The slimmest tool of an electric press pushes small bushes and dowels home.

- It has to reach at least 15 mm into a 6 mm hole.
- Wanted load: the press's full 30 kN, along the axis. The work may or may not guide the tip.
- Holder: a bore of 8 mm, 30 deep from the nose face, with a hardened plug at its bottom that takes the thrust.
- An M4 set screw, square to the axis 8 mm behind the nose face, keeps the pin from falling out.
- Users replace it, so it must slide in by hand.
- 300 a year with new units.

A 6 mm hole leaves room for a 5 mm tip, and that decides the strength. At 30 kN its 19.6 mm² carry 1,530 N/mm², so only a fully hardened tool steel is worth trying: M2, turned oversize, hardened through and ground.

The pin stands out 24 mm. The front 18 are straight; the last 6 flare in an arc to the 8 mm shank, so there is no sharp step at the root. The shank fills the 30 mm bore and bears on the plug. A flat 6 mm long takes the set screw, whose burrs then stay below the round.

The full load is not met with a free tip. A plain 5 mm rod 24 long buckles at about 28 kN, and 0.2 mm off centre adds a third to the stress before the pin even bends. Unguided, I limit it to 20 kN; 30 kN is only for work that guides the tip.

CAD program (build123d, mm):

```python
"""Press pin. The user's tool. It bears the rated thrust only where the work guides its tip; for other work the controller's force limit is set to 20 kN."""

from math import cos, radians, sin
from build123d import *

EDGE = 0.5
SMALL_EDGE = 0.3
SLIP = 0.02
BOSS_L = 16
PIN_D, PIN_L, PIN_FLARE_L = 5, 24, 6
PIN_SHANK_D = 8
PIN_SHANK_L = 30
PIN_FLAT_H = 3.5
PIN_FLAT_L = 6
UP = (Align.CENTER, Align.CENTER, Align.MIN)


def polar(r, angle):
    """A point across the axis, at an angle from the top."""
    return (r * sin(radians(angle)), r * cos(radians(angle)))


def side(angle, height, z=0):
    """A face on the round of a piece: its normal points outward and its x along the axis."""
    return Plane((*polar(height, angle), z), x_dir=(0, 0, 1), z_dir=(*polar(1, angle), 0))


shank_r, r = (PIN_SHANK_D - SLIP) / 2, PIN_D / 2
with BuildPart() as pin:
    with BuildSketch(Plane.XZ):
        with BuildLine():
            Polyline((shank_r, 0), (shank_r, EDGE - PIN_SHANK_L), (shank_r - EDGE, -PIN_SHANK_L), (0, -PIN_SHANK_L), (0, PIN_L), (r - SMALL_EDGE, PIN_L), (r, PIN_L - SMALL_EDGE), (r, PIN_FLARE_L))
            TangentArc((r, PIN_FLARE_L), (shank_r, 0), tangent=(0, -1))
        make_face()
    revolve(axis=Axis.Z)
    with Locations(side(180, PIN_FLAT_H, -BOSS_L / 2)):  # flat for the set screw
        Box(PIN_FLAT_L, PIN_SHANK_D, PIN_SHANK_D, align=UP, mode=Mode.SUBTRACT)

result = pin.part
```
